- Drives a liner rewind spindle through a slipping clutch: the belt turns this sheave, and friction on its face turns the spindle.
- Runs loose on a 10 mm anodised aluminium journal, with about 13.5 mm of axial room.
- One face bears on a felt ring, 42 mm outside and 13 mm inside. A spring presses the other face through a 20 mm steel washer, with about 80 N.
- Belt: round, 4 mm, at 11 N of pull. The motor's sheave has a pitch diameter of 32 mm, 100 mm away; this one must turn at half its 700 rpm.
- Slip torque 0.35 N m. It slips whenever the coil turns slower than the belt drives, about a tenth of the time.
- No oil, as labels are near.
- One per machine, 60 a year.

Half speed fixes the pitch diameter at 64 mm. The rest follows from slipping without oil. Acetal runs dry on the anodised journal and against the steel washer, so the sheave needs no separate bush. Slipping at 350 rpm makes 0.35 N m x 37 rad/s = 13 W, but at a tenth of the time that averages just over 1 W.

The sheave is a plain disc, 67 mm in diameter and 12 mm wide, which fits the axial room. Both faces are flat, and the felt presses on one of them at only 0.06 MPa.

The groove is round-bottomed, 4 mm wide and 3.5 mm deep, so the belt sits in it almost completely. A 10.2 mm bore leaves 0.2 mm for free running. At this number, turning from rod makes everything without a mould.

CAD program (CadQuery, mm):

```python
"""Clutch sheave."""

import cadquery as cq

SHEAVE_W = 12
CORD_D = 4
CLUTCH_PITCH_R = 32


def pipe(d, inside, length, start=0):
    return (
        cq.Workplane("XY")
        .workplane(offset=start)
        .circle(d / 2)
        .circle(inside / 2)
        .extrude(length)
    )


def sheave_groove(pitch_r):
    r = CORD_D / 2
    return (
        cq.Workplane("XZ")
        .moveTo(pitch_r, -r)
        .lineTo(pitch_r + CORD_D, -r)
        .lineTo(pitch_r + CORD_D, r)
        .lineTo(pitch_r, r)
        .threePointArc((pitch_r - r, 0), (pitch_r, -r))
        .close()
        .revolve(360, (0, 0, 0), (0, 1, 0))
    )


result = pipe(2 * CLUTCH_PITCH_R + 3, 10.2, SHEAVE_W, -SHEAVE_W / 2).cut(
    sheave_groove(CLUTCH_PITCH_R)
)
```
